Inside a powder-coated steel gas box, an aluminium panel carries all the valves. Design the mount that holds it at each corner to the 3 mm steel back wall.

The panel is 8 mm thick and anodised, and its back face must stand 10 mm off the wall. Its corner holes are 7.1 mm, centred 13 mm from the side edge. Serrated M6 flange nuts, 6 mm high, go on from the front, which is the only side anyone can reach. Their teeth bite through the anodising.

The panel must be earthed to the wall through these mounts, to lead off static charge. Loaded, it weighs up to 20 kg, and one mount may carry all of that once the panel is pushed home. Air at 10 to 40 °C is drawn through the box. Yearly need: 800.

Each mount is a spacer and a stud in one piece, since nobody can hold a loose screw behind the panel. It is turned from S235 bar, which welds directly to the steel wall and so carries the earth path too.

The body is 16 mm in diameter and 10 mm long, which sets the panel's distance. Its shoulder bears well outside the 7.1 mm hole. The M6 stud is 17 mm long: 8 mm for the panel, 6 mm for the nut and 3 mm to spare. A 0.6 mm chamfer on its end helps the panel and nut on.

The thread starts 4 mm from the shoulder, halfway through the panel. With the panel against the shoulder and 200 N at its front face, the thread's core sees 200 x 4 / 10.7 mm³ = 75 MPa, well under the steel's 235 MPa yield.

The post is powder-coated with the box, but the stud is masked. Paint there would break the path from nut to wall.

CAD program (FreeCAD, mm):

```python
"""Post. The gas panel hangs on its stud, which stays bare and earths it."""

import FreeCAD as App
import Part
from FreeCAD import Vector

POST_D = 16
POST_L = 10
POST_STUD = 17


def step(d, z0, z1):
    """A cylinder on the z axis."""
    return Part.makeCylinder(d / 2, z1 - z0, Vector(0, 0, z0))


def rim(part, d, z):
    """The circular edge of that diameter at that height."""
    return [e for e in part.Edges
            if isinstance(e.Curve, Part.Circle)
            and abs(2 * e.Curve.Radius - d) + abs(e.Curve.Center.z - z) < 0.01]


post = step(POST_D, 0, POST_L).fuse(step(6, POST_L, POST_L + POST_STUD)).removeSplitter()
post = post.makeChamfer(0.6, rim(post, POST_D, POST_L) + rim(post, 6, POST_L + POST_STUD))

result = post
Part.show(result)
```
